Three of these members join the corners of a motion platform's top frame into a triangle, and the frame must stay light because its weight counts against the cabin's. Measured from the platform's centre, the member's centre line lies 405 mm out, and at each end it meets a flat vertical plate, 100 mm high, whose face is 655 mm out and turned 60° from the direction in which the member lies; its top is to be level with the plates' top edges. In the hardest stop each end is bent by up to 4.5 kN m; the frame is welded and painted for indoor use, and 90 are needed a year.

Bending and twist with little weight call for a closed box. I take stock square hollow section, 90 × 90 × 8 mm in S355, at about 20 kg/m. Its section modulus is about 61,500 mm³, so 4.5 kN m gives 73 MPa.

The 90 mm height leaves 10 mm of the end plate free below the beam for a fillet weld. Above it the level tops leave no room for one, and with square ends the top wall, which bending loads most, couldn't be joined soundly. So the top wall is bevelled at 45°, 6 mm deep, across both ends, which leaves a 2 mm root; the groove is filled with weld and ground level with the plate's edge.

The ends are sawn at 30° so they lie flat on the plates. The centre line is 2 × (655 − 405 × sin 30°) / cos 30° = 1,045 mm long, with the longer side toward the platform's centre.

The plates close both ends. One 6 mm hole in the middle of the underside lets hot air out during welding and any water drain later.

CAD program (build123d, mm):

```python
"""Frame beam. Origin in the middle of the beam, 405 from the platform's centre: x along it, y toward that centre, z up."""

import math
from build123d import *

LOW = (Align.CENTER, Align.CENTER, Align.MIN)
HIGH = (Align.CENTER, Align.CENTER, Align.MAX)


def sin(angle):
    return math.sin(math.radians(angle))


def cos(angle):
    return math.cos(math.radians(angle))


def tan(angle):
    return math.tan(math.radians(angle))


def both_sides(points):
    return points + [(-x, y) for x, y in reversed(points) if x]


TOP_R = 872  # less FRAME_BACK: the end plates' faces, 655 from the platform's centre
FRAME_BACK = 217
BEAM_W, BEAM_T, BEAM_CORNER_R, BEAM_R = 90, 8, 12, 405
BEAM_MITRE = 30
BEAM_HALF = (TOP_R - FRAME_BACK - BEAM_R * sin(BEAM_MITRE)) / cos(BEAM_MITRE)
BEAM_BEVEL = 6  # deep, at 45 degrees across the top of both ends, for a groove weld
BEAM_VENT_D = 6


def underneath(points, z):
    return [Pos(x, y, z) * Rot(180, 0, 0) for x, y in points]


def holes(places, d, depth):
    with Locations(*places):
        Cylinder(d / 2, depth, align=HIGH, mode=Mode.SUBTRACT)


with BuildPart() as beam:
    with BuildSketch(Plane.YZ):
        RectangleRounded(BEAM_W, BEAM_W, BEAM_CORNER_R)
        RectangleRounded(BEAM_W - 2 * BEAM_T, BEAM_W - 2 * BEAM_T, BEAM_CORNER_R - BEAM_T, mode=Mode.SUBTRACT)
    extrude(amount=BEAM_HALF + BEAM_W, both=True)
    with BuildSketch():
        Polygon(*both_sides([(BEAM_HALF + y * tan(BEAM_MITRE), y) for y in (-BEAM_W, BEAM_W)]), align=None)
    extrude(amount=BEAM_W, both=True, mode=Mode.INTERSECT)
    with Locations(*[Pos(side * BEAM_HALF, 0, BEAM_W / 2 - BEAM_BEVEL) * Rot(0, 0, 90 - side * (90 + BEAM_MITRE)) * Rot(0, 45, 0) for side in (-1, 1)]):
        Box(BEAM_W, 2 * BEAM_W, BEAM_W, align=LOW, mode=Mode.SUBTRACT)
    holes(underneath([(0, 0)], -BEAM_W / 2), BEAM_VENT_D, BEAM_T)

result = beam.part
```
